Four plug-in modules, each 106.5 wide, 41.5 high, 276 long and up to 2.1 kg, slide side by side into a 1U shelf; this part is its floor and side walls, 4,000 a year. With x from the system's front plane (negative rearwards), y from the middle and z from the shelf's underside, bays are centred at y ±54.25 and ±162.75, and 1 mm partitions stand at y -108.25, 0.25 and 108.75 on 10 mm tabs at x -22, -142 and -262. A lid 440 mm wide inside closes over it at z 43.2, M4 screws enter the sides at x -60.5 (z 8 and 35.5) and at x -253 and -269 (z 35.5), and two cross members carry the floor of the lower of two stacked shelves; the upper one's floor lies 0.25 mm above the lower one's lid. An M3 screw a side, at x -13.5 and z 22.1, holds the lid. Inside the left wall (negative y) a keeper for a module's latch, 2.5 mm thick, is welded on at x -32 to -14, z 2.5 to 14.5. The bay at y 162.75 can instead take a narrower module between two 1 mm guides, at y 122.25 and 203.25, with 10 mm tabs at x -30 and -250. At the rear, two 40 mm bars pass at x -339, y ±25, mains wires pass at y ±120, and a circuit board stands on seven M3 standoffs.

With cross members under the lower floor, and the lower shelf's lid and partitions under the upper one, 1 mm galvanised steel is enough, and every millimetre counts in 1U. The tray is a U, 439.6 mm over the walls, which leaves 0.2 mm a side inside the lid.

The M4 clinch nuts stand 2 mm inside the walls, where the outer modules would hit them. Three pressed bridges a side, 2.5 mm high, hold the modules off, and a small ramp at the front leads them in.

Each partition's front slot is 10.2 mm long and locates its tab; the others are 11 mm, so hole spacing never fights assembly. The rear edge is notched 104 mm wide for the two bars, and two 20 mm holes take grommets for the mains wires. Seven 4.2 mm holes hold the board's standoffs.

It is turret punched and bent. Powder goes on the outside only, so modules slide on bare zinc.

The model, in FreeCAD:

```python
"""Shelf tray."""

import FreeCAD as App
import Part
from FreeCAD import Vector

HALF = 221  # middle to the outside of the walls
REAR = -354
T_THIN = 1
NEST = 0.2  # play a side between pieces that nest across the width, for the coat and the bends
NUT_HOLE = {3: 4.2, 4: 5.4, 6: 8.7}
SHELF_H = 44.2
EAR_SCREW_X = -60.5
SHELF_SCREW_Z = (8, 35.5)
STRAP_X = -261
STRAP_PITCH = 16
STRAP_SCREW_X = (STRAP_X - STRAP_PITCH / 2, STRAP_X + STRAP_PITCH / 2)
SHELF_FRONT = -6
MODULE_W = 106.5
BAY_W, RIB_H = MODULE_W + 0.5, 0.5
BAY_PITCH = BAY_W + T_THIN + RIB_H
BAY_Y = [(i - 1.5) * BAY_PITCH for i in range(4)]
PARTITION_Y = [i * BAY_PITCH + RIB_H / 2 for i in (-1, 0, 1)]
TAB_X = (-262, -142, -22)
TAB_W = 10
TAB_EYE = 6
LID_SCREW_X = -13.5
SIDE_GUIDE_X, SIDE_GUIDE, GUIDE_H = (-235, -140, -35), (20, 6), 2.5
RAMP_AT, RAMP = (-9.5, 33), (5, 12)  # leads a module past the lid's nut and the keeper
RISER_NOTCH = (-323, 52)
GROMMET_X, GROMMET_Y, GROMMET_D = -340, 120, 20
STANDOFF_D = 4.2
BACKPLANE_HOLES = [(-290, y) for y in (-208, -BAY_PITCH, 0, BAY_PITCH, 208)] + [(-322, y) for y in (-BAY_PITCH, BAY_PITCH)]
GUIDE_Y = 40
GUIDE_TAB_X = (-250, -30)
TRAY_Y = HALF - T_THIN - NEST  # outside of a shelf tray


def trough(half_width, z, height, radius):
    """Block along the shelf with its two lower edges rounded."""
    block = Part.makeBox(SHELF_FRONT - REAR, 2 * half_width, height, Vector(REAR, -half_width, z))
    edges = [
        e
        for e in block.Edges
        if abs(e.CenterOfMass.z - z) < 1e-5 and abs(abs(e.CenterOfMass.y) - half_width) < 1e-5
    ]
    return block.makeFillet(radius, edges)


def humps(y):
    """Side guides and ramps of both walls, rising inward from y and its mirror image."""
    length, width = SIDE_GUIDE
    z = SHELF_H / 2 - width / 2
    shapes = []
    for x in SIDE_GUIDE_X:
        outline = Part.makePolygon([
            Vector(x - length / 2, y, z),
            Vector(x + length / 2, y, z),
            Vector(x + length / 2 - GUIDE_H, y + GUIDE_H, z),
            Vector(x - length / 2 + GUIDE_H, y + GUIDE_H, z),
            Vector(x - length / 2, y, z),
        ])
        shapes.append(Part.Face(outline).extrude(Vector(0, 0, width)))

    # A louvre that rises toward -x.
    length, width = RAMP
    x, z = RAMP_AT[0] - length / 2, RAMP_AT[1] - width / 2
    shapes.append(
        Part.makeWedge(
            x, y, z, z + GUIDE_H, x,
            x + length, y + GUIDE_H, z + width, z + width - GUIDE_H, x,
        )
    )
    return shapes + [s.mirror(Vector(0, 0, 0), Vector(0, 1, 0)) for s in shapes]


def side_holes(points, d):
    return [Part.makeCylinder(d / 2, 2 * HALF, Vector(x, -HALF, z), Vector(0, 1, 0)) for x, z in points]


def holes(points, d):
    return [Part.makeCylinder(d / 2, T_THIN, Vector(x, y, 0)) for x, y in points]


def windows(points, size):
    length, width = size
    return [Part.makeBox(length, width, T_THIN, Vector(x - length / 2, y - width / 2, 0)) for x, y in points]


SHELF_SCREWS = [(EAR_SCREW_X, z) for z in SHELF_SCREW_Z] + [(x, SHELF_SCREW_Z[1]) for x in STRAP_SCREW_X]

t = T_THIN

# Folded sheet
tray = trough(TRAY_Y, 0, SHELF_H - 2 * t, 2 * t).cut(trough(TRAY_Y - t, t, SHELF_H, t))

# Walls
tray = tray.fuse(humps(t - TRAY_Y)).cut(humps(-TRAY_Y))
tray = tray.cut(
    side_holes(SHELF_SCREWS, NUT_HOLE[4]) + side_holes([(LID_SCREW_X, SHELF_H / 2)], NUT_HOLE[3])
)

# Slots for the tabs, of which the front ones locate
guide_tab_y = [BAY_Y[3] - GUIDE_Y - t / 2, BAY_Y[3] + GUIDE_Y + t / 2]
for xs, ys in ((TAB_X, PARTITION_Y), (GUIDE_TAB_X, guide_tab_y)):
    for x in xs:
        size = (TAB_W + (0.2 if x == max(xs) else 1), t + 0.2)
        tray = tray.cut(windows([(x, y) for y in ys], size))
tray = tray.cut(windows([(TAB_X[-1], y) for y in PARTITION_Y], (TAB_EYE, TAB_EYE)))

# Riser notch, grommets and backplane standoffs
notch = Part.makeBox(RISER_NOTCH[0] - REAR, 2 * RISER_NOTCH[1], t, Vector(REAR, -RISER_NOTCH[1], 0))
tray = tray.cut(
    [notch]
    + holes([(GROMMET_X, -GROMMET_Y), (GROMMET_X, GROMMET_Y)], GROMMET_D)
    + holes(BACKPLANE_HOLES, STANDOFF_D)
)

result = tray.removeSplitter()
Part.show(result)
```
